The lowest shelf of a delivery robot is hollow and holds cable couplers. It needs a bottom, which is also the roof over the lidar.

Positions in plan: x rearward from the drive axle, y from the centre line, mm.

- Steel frame above, underside level. Members 25.4 wide along y=0 and y=±165 and across x=135; one 38.1 wide across x=-186. Screws of 4.2 mm go up into it at (-186,±45), (-70,±165), (135,±70) and (40,0).
- Surrounding shell, inner face: x=-247.2 to 243, y=±210.2 ahead of x=-80 and ±211 behind it, front corners 106, rear corners 97; nose bowed to 1,496, sides to about 5,000.
- Steel supports pass up at x 12–196, y ±154–183.
- Plugs up to 18 × 14 pass at (70,±141).
- The lidar's top is 9 mm below the frame.
- The base's shoulders, which lie behind x=-24 and outside y=±112, end 5 mm below the frame.
- Load: five couplers, under 50 g together; drips.

2,000 a year, with no money for a mould.

Every neighbour touches this piece in one plane, so it can stay flat. It is cut from 3 mm ABS sheet on a router with a 3 mm cutter, which needs no mould and takes the curved outline and all openings in one clamping. A laser is ruled out: ABS melts and burns under it, and gives off hydrogen cyanide.

Three millimetres leave 6 mm over the lidar and 2 mm over the base's shoulders. The frame lies above the sheet, which therefore hangs from its screws, at most 330 mm apart. A strip of that length and 100 mm wide, with a modulus of 2,200 MPa, sags 1.0 mm under its own weight and 0.7 mm more with all 50 g of couplers in the middle. Creep may double that, which still clears the lidar, and the shoulders would only bear the sheet up, so no ribs are needed.

The edge follows the shell with 1 mm of play in front and 1.8 mm behind x=-80, because the sheet can sit 0.65 mm to one side in its screw holes and must not push the shell. The openings for the supports are 187 × 32 mm, 1.5 mm larger than the steel on every side, because the supports belong to another weldment. Two slots of 30 × 16 mm let the plugs through with their cables attached.

Seven holes of 5.5 mm take the 4.2 mm screws, which form their threads in the frame above. Holes of 4.5 mm would leave only 0.15 mm round each screw. A welded frame is not that true, and over 330 mm the sheet grows 0.46 mm more than the steel in 20 K, so that it would bow. At 5.5 mm there is 0.65 mm round each screw: the growth takes 0.23 mm at either end, and 0.42 mm is left for the frame. The screws' 8 mm heads still cover the holes. They are driven only until their heads touch, because a sheet that is clamped hard can't slide, and would bow all the same.

The model, in CadQuery:

```python
"""Deck pan. Closes the deck from below, as the roof of the lidar slot."""

import cadquery as cq

SIDES = (-1, 1)
COLUMN_WALL = 3.8
PAN_GAP = 1  # the sheet can sit 0.65 to one side in its screw holes
PAN_HOLE_D = 5.5  # room round the 4.2 screws for a welded frame and the sheet's growth
NOSE_BOW, SIDE_BOW = 1500, 5000
DECK = (-251, 246, 214, 110, 100)
SUPPORT_Y = 183
SUPPORT_IN = 154
SUPPORT_X = (12, 196)
RAIL_Y = 165
TRUNK_HOLE, TRUNK_SLOT = (70, 141), (30, 16)  # passes the plugs
POST_X = -186
TIE_X = 135
PAN_T, PAN_SCREWS = 3, [(POST_X, side * 45) for side in SIDES] + [(-70, side * RAIL_Y) for side in SIDES] + [(TIE_X, side * 70) for side in SIDES] + [(40, 0)]


def plan(outline, inset=0):
    """A bowed nose and sides, a straight tail and round corners."""
    nose, tail, half, r_front, r_rear = outline
    s = cq.Sketch().push([((nose + tail) / 2 - inset, 0)]).rect(tail - nose, 2 * half)
    s = s.reset().push([(nose + NOSE_BOW, 0)]).circle(NOSE_BOW - inset, mode="i")
    for side in SIDES:
        s = s.reset().push([(0, side * (half - SIDE_BOW))]).circle(SIDE_BOW - inset, mode="i")
    s = s.reset().vertices("<X").fillet(r_front - inset)
    s = s.reset().vertices(">X").fillet(r_rear - inset)
    return s.reset()


def support_windows(height):
    """Ways for the deck supports and the trunk cables."""
    windows = (
        cq.Workplane("XY")
        .pushPoints([(sum(SUPPORT_X) / 2, side * (SUPPORT_Y + SUPPORT_IN) / 2) for side in SIDES])
        .rect(SUPPORT_X[1] - SUPPORT_X[0] + 3, SUPPORT_Y - SUPPORT_IN + 3)
        .extrude(height)
        .edges("|Z")
        .fillet(2)
    )
    slots = (
        cq.Workplane("XY")
        .pushPoints([(TRUNK_HOLE[0], side * TRUNK_HOLE[1]) for side in SIDES])
        .slot2D(*TRUNK_SLOT)
        .extrude(height)
    )
    return windows.union(slots)


result = (
    cq.Workplane("XY")
    .placeSketch(plan(DECK, COLUMN_WALL + PAN_GAP))
    .extrude(PAN_T)
    .cut(support_windows(PAN_T))
    .cut(cq.Workplane("XY").pushPoints(PAN_SCREWS).circle(PAN_HOLE_D / 2).extrude(PAN_T))
)
```
